Two hatches close one long opening in the top of a drone's fuselage. I need the rim on which they lie and seal.

Datum: centreline, y aft. The opening's corners are at x ±88, y -618; ±125, -460; ±143, -300; ±146, -40; ±112, 255. Fuselage wall and hatches are 1.6 thick and flush. The hatches meet at y -298. A foam seal, 3 thick and 5 wide, runs 2 inside the edge, and 10 wide under the joint; squeeze it by about 30%.

Batteries, 180 wide together, lift straight out between y -523 and -311. A 4 mm frame stands below at y -310 to -306, cut away within 14 of the crown to clear the front nut. Hatch nuts with 6.4 necks and 10 mm flanges sit on the centreline at y -304 and 236. Lock bodies of 16 mm pass square to the skin at x ±107, y -582 and x ±159, y -262.

Each nut pulls 50 N. Rain, -20 to 45 °C, 60 a year.

The seal sets the height. Its squeezed 2.2 mm under a 1.6 mm hatch puts this surface 3.8 below the outer skin. That leaves 2.2 under the fuselage wall, which a 2 mm foam bonding tape and its glue lines fill.

The rim follows a double curve, so it is formed from ASA sheet over a tool, to a 1.6 mm wall, then drilled in a jig, routed and painted. At 60 a year one simple tool is enough.

It laps 9 mm outside the opening for the tape. Inside it reaches 23 at the front, and 14 along the sides: 2 to the seal, 5 for the seal, and 7 to spare. At the batteries' front end this leaves about 96 each side of the centreline, against the 90 that they need.

A bar from y -310 to -280 carries the wide seal and the front nut, and is bonded to the frame, which holds it down against the nut's pull. A deeper strip behind y 215 takes the rear nut. Alone it would be too weak: the nut stands 19 inside the opening's edge, and its 50 N would bend the strip by 950 N mm, which over some 50 mm of its width is 45 MPa, all that ASA bears. So a plywood rib 4 thick and 20 deep is bonded under the strip at y 221 to 225, and reaches 7 under the fuselage wall on both sides. It takes 30 N of the pull, which bend it to about 6 MPa. The other 20 N go to the opening's edge, 14 behind the nut's flange: 280 N mm, which over 30 mm of width is 22 MPa, half of what ASA bears. The nut leans with the skin, its flange forward, and the rib stands far enough ahead to let it in from below. Holes of 6.5 clear the necks; holes of 16.5 notch the outer edge round the locks.

The model, in build123d:

```python
"""Hatch lip. Bonded under the rim of the opening, sunk by its tape; it carries the seal on which both hatches lie"""

import functools
import math
from bisect import bisect
from build123d import *

BOND = 0.1  # glue line
HULL = [
    (-773, 0, 340, 340),
    (-761, 22, 323, 356),
    (-735, 44, 303, 375),
    (-680, 79, 270, 405),
    (-590, 121, 226, 447),
    (-460, 159, 183, 491),
    (-300, 182, 153, 520),
    (-120, 188, 137, 533),
    (60, 182, 136, 527),
    (240, 163, 150, 501),
    (420, 132, 181, 458),
    (600, 98, 217, 411),
    (800, 68, 249, 374),
    (1070, 42, 270, 354),
]
NOSE_Y, NOSE_Z = HULL[0][0], HULL[0][2]
PARTING = 345  # the two shells meet along the widest line
FULLNESS = {1: 2.5, -1: 3}  # of the sections above and below it
DRAFT = 3
SHELL = 1.6
INSIDE = SHELL + BOND
SHELL_FRONT = -660
SHELL_REAR = 700
THRUST_Z = 312  # the pusher's axis
HATCH = [(88, -618, 45), (125, -460, 600), (143, -300, 900), (146, -40, 1500), (112, 255, 45)]
HATCH_LIP, LIP_BOND, LIP_TAPE = 14, 9, 2
LIP_INSET = INSIDE + LIP_TAPE + BOND
LIP_WAYS = [(-595, -310), (-280, 215)]  # battery and cargo openings, from y to y
LATCHES = [-304, 236]  # y of the screws on the crown
LATCH_NUT_D = 6.4
LATCH_RIB, LATCH_RIB_Y = (244, 4, 20), 223  # length, thickness and depth; its middle, clear of the rear nut's way in
LOCKS = [(-582, 33), (-262, 33)]  # y, and angle above the widest line
LOCK_HOLE = 16


def rod(start, way, d, length):
    return Solid.make_cylinder(d / 2, length, Plane(start, z_dir=way))


def twin(place):
    """The same place on the right side, for a piece that is symmetric about its own YZ plane or mirrored in it."""
    p = Plane(place)
    return Plane((-p.origin.X, p.origin.Y, p.origin.Z), x_dir=(p.x_dir.X, -p.x_dir.Y, -p.x_dir.Z), z_dir=(-p.z_dir.X, p.z_dir.Y, p.z_dir.Z)).location


def both(*places):
    """Places on the left side, then the same on the right."""
    return [*places, *map(twin, places)]


@functools.cache
def batten(stations, values):
    """The slopes of a thin lath that is bent through the given points."""
    steps = [b - a for a, b in zip(stations, stations[1:])]
    rates = [(b - a) / h for a, b, h in zip(values, values[1:], steps)]
    slopes = [*rates, rates[-1]]
    for _ in range(40):
        for i in range(1, len(steps)):
            slopes[i] = (steps[i] * (3 * rates[i - 1] - slopes[i - 1]) + steps[i - 1] * (3 * rates[i] - slopes[i + 1])) / (2 * (steps[i - 1] + steps[i]))
    return slopes


def faired(stations, values, at):
    """The value at a station, on a smooth curve through the given ones."""
    slopes, i = batten(stations, values), min(max(bisect(stations, at) - 1, 0), len(stations) - 2)
    h = stations[i + 1] - stations[i]
    t = (at - stations[i]) / h
    return (1 - t) ** 2 * ((1 + 2 * t) * values[i] + t * h * slopes[i]) + t * t * ((3 - 2 * t) * values[i + 1] + (t - 1) * h * slopes[i + 1])


@functools.cache
def hull_row(y):
    """Half width, keel, crown and widest line at a station."""
    stations, *columns = zip(*[(math.sqrt(row[0] - NOSE_Y), *row[1:]) for row in HULL])
    sizes = [faired(stations, column, math.sqrt(y - NOSE_Y)) for column in columns]
    nose, tail = max((SHELL_FRONT - 40 - y) / (SHELL_FRONT - 40 - NOSE_Y), 0), max((y - SHELL_REAR - 40) / (HULL[-1][0] - SHELL_REAR - 40), 0)
    return (*sizes, PARTING + (NOSE_Z - PARTING) * nose**2 + (THRUST_Z - PARTING) * tail**2 * (3 - 2 * tail))


def hull_point(y, angle, side):
    """A point of the outer skin; the angle runs from the left side over the crown (side 1) or the keel (side -1)."""
    half, keel, crown, mid = hull_row(y)
    c, s, n = math.cos(math.radians(angle)), math.sin(math.radians(angle)), FULLNESS[side]
    r = (abs(c) ** n + abs(s) ** n) ** (-1 / n)
    rise = (crown - mid if side > 0 else mid - keel) * r * s
    return Vector((half - rise * math.tan(math.radians(DRAFT))) * r * c, y, mid + side * rise)


def hull_normal(y, angle, side):
    along, across = hull_point(y + 0.2, angle, side) - hull_point(y - 0.2, angle, side), hull_point(y, angle + 0.2, side) - hull_point(y, angle - 0.2, side)
    return along.cross(across).normalized() * side


def on_hull(y, angle):
    """A place on the outer skin with z pointing outward; negative angles lie below the widest line."""
    side = 1 if angle > 0 else -1
    normal = hull_normal(y, abs(angle), side)
    return Plane(hull_point(y, abs(angle), side), x_dir=Vector(0, 1, 0).cross(normal), z_dir=normal).location


def hull_curve(y, side, inset=0):
    """Half of the outline at a station, set in square to the skin."""
    points = []
    for k in range(17):
        angle, source, half = 180 * k / 16, y, side if 0 < k < 16 else 1
        for _ in range(3 if inset else 0):
            source = y + inset * hull_normal(source, angle, half).Y
        point = hull_point(source, angle, half) - (hull_normal(source, angle, half) * inset if inset else Vector())
        points.append(Vector(point.X, y, point.Z if 0 < k < 16 else hull_row(y)[3]))
    return Edge.make_spline(points, parameters=list(range(17)))


def hull_stations(front, rear):
    first, last = math.sqrt(front - NOSE_Y), math.sqrt(rear - NOSE_Y)
    count = max(round((last - first) / 1.1), min(round((rear - front) / 6), 20), 3)
    return [round(NOSE_Y + (first + (last - first) * k / count) ** 2, 6) for k in range(count + 1)]


@functools.cache
def hull_shell(side, inset=0, wall=SHELL):
    """The upper or lower half of the fuselage as a thin wall."""
    wires = []
    for y in hull_stations(SHELL_FRONT, SHELL_REAR):
        outer, inner = hull_curve(y, side, inset), hull_curve(y, side, inset + wall)
        wires.append(Wire([outer, Edge.make_line(outer @ 1, inner @ 1), inner, Edge.make_line(inner @ 0, outer @ 0)]))
    return Solid.make_loft(wires)


def hatch_plan(grow=0, front=None, rear=None, outline=HATCH):
    """Both hatches or a cover seen from above, or the part of them between two stations."""
    corners = outline + [(-x, y, r) for x, y, r in reversed(outline)]
    with BuildSketch() as plan:
        Polygon(*[corner[:2] for corner in corners], align=None)
        for x, y, radius in corners:
            fillet(plan.vertices().sort_by_distance((x, y, 0))[0], radius)
        if grow:
            offset(amount=grow)
        if front is not None:
            with Locations((0, (front + rear) / 2)):
                Rectangle(400, rear - front, mode=Mode.INTERSECT)
    return plan.sketch


def above_parting(plan):
    return Solid.extrude(Pos(0, 0, PARTING + 10) * plan.face(), (0, 0, 200))


LOCK_PLACES = [place for lock in LOCKS for place in both(on_hull(*lock))]  # battery hatch, cargo hatch
LATCH_PLACES = [on_hull(y, 90) for y in LATCHES]


def lip_openings(corner=8):
    with BuildSketch() as openings:
        for front, rear in LIP_WAYS:
            add(offset(hatch_plan(-HATCH_LIP - corner, front + corner, rear - corner), corner, mode=Mode.PRIVATE))
    return openings.sketch


def lip_holes():
    return [(place, LATCH_NUT_D + BOND) for place in LATCH_PLACES] + [(place, LOCK_HOLE + 0.5) for place in LOCK_PLACES]


def under_lip(y, thickness):
    """A slice of the room under the lip; its top lies halfway into the lip's wall, so that a rib joins it in one solid."""
    top = hull_curve(y, 1, LIP_INSET + SHELL / 2)
    return Pos(0, -thickness / 2, 0) * Solid.extrude(Face(Wire([top, Edge.make_line(top @ 1, top @ 0)])), (0, thickness, 0))


with BuildPart() as lip:
    add(hull_shell(1, LIP_INSET))
    add(above_parting(hatch_plan(LIP_BOND)), mode=Mode.INTERSECT)
    with BuildSketch(Plane.XY.offset(PARTING)):
        add(lip_openings())
    extrude(amount=220, mode=Mode.SUBTRACT)
    add([place * rod((0, 0, 5), (0, 0, -1), d, 20) for place, d in lip_holes()], mode=Mode.SUBTRACT)
    with BuildPart(mode=Mode.PRIVATE) as rib:  # of plywood, bonded on; it holds the strip down against the rear nut's pull
        add(under_lip(LATCH_RIB_Y, LATCH_RIB[1]))
        with Locations((0, LATCH_RIB_Y, PARTING)):
            Box(LATCH_RIB[0], 2 * LATCH_RIB[1], 400, mode=Mode.INTERSECT)
        add(Pos(0, 0, -LATCH_RIB[2] - SHELL / 2) * under_lip(LATCH_RIB_Y, LATCH_RIB[1]), mode=Mode.SUBTRACT)
    add(rib.part)

result = lip.part
```
